- One of two beams on edge beneath the battery floor of an unmanned aircraft. Each carries half of the packs.
- Datum: the rear bulkhead's front face and the floor's underside.
- The front bulkhead is 290 mm ahead. Both bulkheads are 4 mm thick and have an upright slot, 4.2 × 14.2 mm, centred 12 mm below the floor.
- The body's belly skin is 25 mm below the floor.
- The packs weigh 7.2 kg together and lie between 70 and 290 mm. At the worst gust, 4.6 g, this beam takes 163 N.
- Two straps, 25 mm wide and 1.5 mm thick, cross just under the floor at 118 and 238 mm.
- Mass matters, and the place is dry.
- Yearly need: 120.

Depth is what makes a beam stiff, so I use nearly all of the 25 mm: the keel is 24 mm deep and just clears the belly. Plywood 4 mm thick, laser-cut, fits the slots and bonds along the floor.

Its ends carry 101 N at the front and 62 N at the rear, since the packs lie forward. The moment peaks at about 6.9 N m. Even on the 21 mm left at a strap notch, the stress is 6,740 / (4 × 21² / 6) = 23 MPa. That is well within birch plywood whose face grain runs along the keel, so it must be cut that way round; across the grain little margin would be left. The sum leaves out the floor's help.

Each end has a tenon 14 mm high and 4 mm long. The front one shears at 101 / 56 = 1.8 MPa.

Two notches in the top edge, 30 mm wide and 3 mm deep, let the straps pass between keel and floor. Their inner corners are rounded so that no crack starts there.

The part in build123d (millimetres):

```python
"""Pack keel. On edge under the battery floor, tenoned into both bulkheads; the straps pass through its notches.

Drawn where it sits in the aircraft, y forward and z up: the datum lies at y = 1692, z = 741, and x = 0 is the keel's middle plane.
FRONT_FRAME_Y is the rear face of the rear bulkhead, STOP_Y that of the front one.
"""

from build123d import *

CUT = Mode.SUBTRACT
PLY = 4  # thickness of the keel and of the bulkheads
FRONT_FRAME_Y = 1688
STOP_Y = 1982
FLOOR_Z = 741
KEEL_Z, KEEL_TAB_Z, KEEL_TAB = 717, 729, 14  # the keel's underside, the middle of its tenons and their height
STRAP_Y = (1810, 1930)


def outline(points, mode=Mode.ADD):
    add(Face(Wire.make_polygon([(*p, 0) for p in points])), mode=mode)


y0, y1 = FRONT_FRAME_Y + PLY, STOP_Y
with BuildPart() as part:
    with BuildSketch(Plane.YZ):
        outline([(y0, KEEL_Z), (y1, KEEL_Z), (y1, FLOOR_Z), (y0, FLOOR_Z)])
        with Locations((y0 - PLY / 2, KEEL_TAB_Z), (y1 + PLY / 2, KEEL_TAB_Z)):
            Rectangle(PLY, KEEL_TAB)
        with Locations(*[(y, FLOOR_Z) for y in STRAP_Y]):
            RectangleRounded(30, 6, 2, mode=CUT)
    extrude(amount=PLY / 2, both=True)

result = part.part
```
